Inside a robot's forearm, a long shaft carries the wrist's tilting motion from a belt pulley behind the elbow to a small pinion at the wrist.

Positions run forward from the elbow's cross-axis:
- rear bearing, 8 × 19 × 6 mm, from −91 to −85
- pulley, 10 mm bore, from −84 to −72, with a 3 × 3 × 8 key centred at −78
- pinion with a plain shank, 6 mm thick and 16 mm long; its shoulder stands at 576.5, and it has bearings of its own
- a tube with a 12 mm bore that surrounds the shaft between pulley and pinion and turns independently

Peak torque is 3.4 N m in both directions, at about 375 rpm. The shaft must not touch the tube. It runs dry. One per robot, 1,000 a year.

A 12 mm tube outside and a 10 mm pulley bore lead to a 10 mm shaft with 1 mm of air all round. Over some 665 mm it sags 0.15 mm under its own weight. Its first whirling speed is near 2,700 rpm, far above 375, so it needs no support halfway.

Peak torque gives 20 N/mm² of shear at the bored end. Twist matters more: 3.4 N m winds the shaft up by 1.6°. A thicker shaft would be stiffer, but there is no room for one.

Ground h6 bar of 42CrMo4 is already straight and to size, so the long middle stays untouched. Only the rear end is turned, to an 8 mm journal that the pulley slips over. The key seat is milled.

At the front I ream a 6 mm hole, 17 mm deep, which leaves 2 mm of wall. The pinion's shank is pressed in, so the joint is no thicker than the shaft and passes through the tube.

The part in CadQuery (millimetres):

```python
"""Bend shaft."""

import math
import cadquery as cq

FOREARM = 720
SEAT = 0.01
BELT_WIDTH = 9
PULLEY_WIDTH = BELT_WIDTH + 1
SMALL_BEARING = (8, 19, 6)
SMALL_KEY = (3, 3, 8)
CASE_REAR = -85
BEND_BELT_X = -83
NECK_BEARING_X = -142.5
BEND_SHAFT_D = 10
BEND_SHANK = (6, 16)


def point_of(d):
    return d / 2 / math.tan(math.radians(59))


lead = 0.3
start = CASE_REAR - 5
end = FOREARM + NECK_BEARING_X - 1

# the turned shaft, with a lead-in on each edge that stands out
seat_r = (SMALL_BEARING[0] + SEAT / 2) / 2
shaft_r = BEND_SHAFT_D / 2
shaft = (
    cq.Workplane("XZ")
    .polyline([
        (0, start),
        (seat_r - lead, start),
        (seat_r, start + lead),
        (seat_r, CASE_REAR),
        (shaft_r - lead, CASE_REAR),
        (shaft_r, CASE_REAR + lead),
        (shaft_r, end - lead),
        (shaft_r - lead, end),
        (0, end),
    ])
    .close()
    .revolve(360, (0, 0, 0), (0, 1, 0))
)

# the reamed hole in the end
d, depth = BEND_SHANK[0], BEND_SHANK[1] + 1
core, deep = d - 0.15, depth + 1
bore = (
    cq.Workplane("XZ", origin=(0, 0, end))
    .polyline([
        (0, 0),
        (d / 2 + lead, 0),
        (d / 2, -lead),
        (d / 2, -depth),
        (core / 2, -depth),
        (core / 2, -deep),
        (0, -deep - point_of(core)),
    ])
    .close()
    .revolve(360, (0, 0, 0), (0, 1, 0))
)

# a seat for a round-ended key on the +x side of the shaft
key_seat = (
    cq.Workplane("YZ", origin=(shaft_r - 0.6 * SMALL_KEY[1], 0, 0))
    .center(0, BEND_BELT_X + PULLEY_WIDTH / 2)
    .slot2D(SMALL_KEY[2], SMALL_KEY[0], 90)
    .extrude(0.6 * SMALL_KEY[1] + 0.1)
)

result = shaft.cut(bore).cut(key_seat)
```
